Water for an autoclave is poured through a collar in the cabinet's roof into a reservoir below, and a seal must bridge the two so that neither spilled water nor vapour reaches the electrics around them. With the reservoir's top as datum, its mouth is a 100 mm hole in a 4 mm wall, the roof's underside is 35 mm up, and the collar's skirt, 86 mm in diameter at the roof and 85.5 at its end, hangs down to 22 mm. The seal goes on the reservoir first and the collar is pushed into it last, from above; it must leave the collar's 81 mm opening free, allow for some misalignment between roof and reservoir, and stand steam at about 100 °C when the safety valve blows into the reservoir. We build 400 machines a year.

Hot water, steam and a loose fit between two housings ask for rubber, and EPDM stands both water and steam at 100 °C. The seal is one compression-moulded ring with a sealing band at each end.

Below, a plug of 101 mm diameter is squeezed into the 100 mm mouth. Its end tapers to 99 mm, to find the hole. A flange 3 mm thick and 113 mm across lies on the reservoir and stops the plug from being pushed through when the collar goes in.

Above, a band 12 mm high has a bore of 84.6 mm, straight over its lower 9 mm, where it stretches over the skirt by 0.9 to 1.3 mm. It reaches the roof's underside and stays wider than the collar's opening. Between the bands runs a cone with a wall of about 4 mm, which can lean if roof and reservoir are not quite in line.

The band needs a lead-in: with a square upper edge, its bore would be 0.45 mm a side smaller than the skirt's end, which is square too, so the collar could land on the rim and fold it down instead of entering, the more so if roof and reservoir are out of line. The bore therefore widens to 88.6 mm over its top 3 mm; that catches a skirt up to 1.5 mm off centre.

The mould parts at the flange's underside, so its flash stays off both sealing bands. Its core forms the lead-in too, and the band stretches by 5% to come off it.

CAD program (CadQuery, mm):

```python
"""Filler seal."""

import cadquery as cq

TOP = 541
SKIN = 1
FILLER_D = 86
TANK_H = 255
TANK_T = 4
TANK_Z = 250
TANK_MOUTH = 100
TANK_TOP = TANK_Z + TANK_H

plug, grip, top = TANK_MOUTH / 2 + 0.5, FILLER_D / 2 - 0.7, TOP - SKIN - TANK_TOP

result = (
    cq.Workplane("XZ")
    .polyline([
        (plug - 4, -7), (plug - 1, -7), (plug, -TANK_T), (plug, 0), (plug + 6, 0), (plug + 6, 3), (plug - 0.5, 3),
        (grip + 4, top - 12), (grip + 3.5, top),
        (grip + 2, top), (grip, top - 3),  # lead-in for the collar's skirt
        (grip, top - 12), (plug - 4, 0),
    ])
    .close()
    .revolve(360, (0, 0, 0), (0, 1, 0))
    # the inner corner where the lip rises from the flange
    .edges(cq.selectors.BoxSelector((-plug, -plug, 2), (plug, plug, 4), boundingbox=True))
    .fillet(1)
)
```
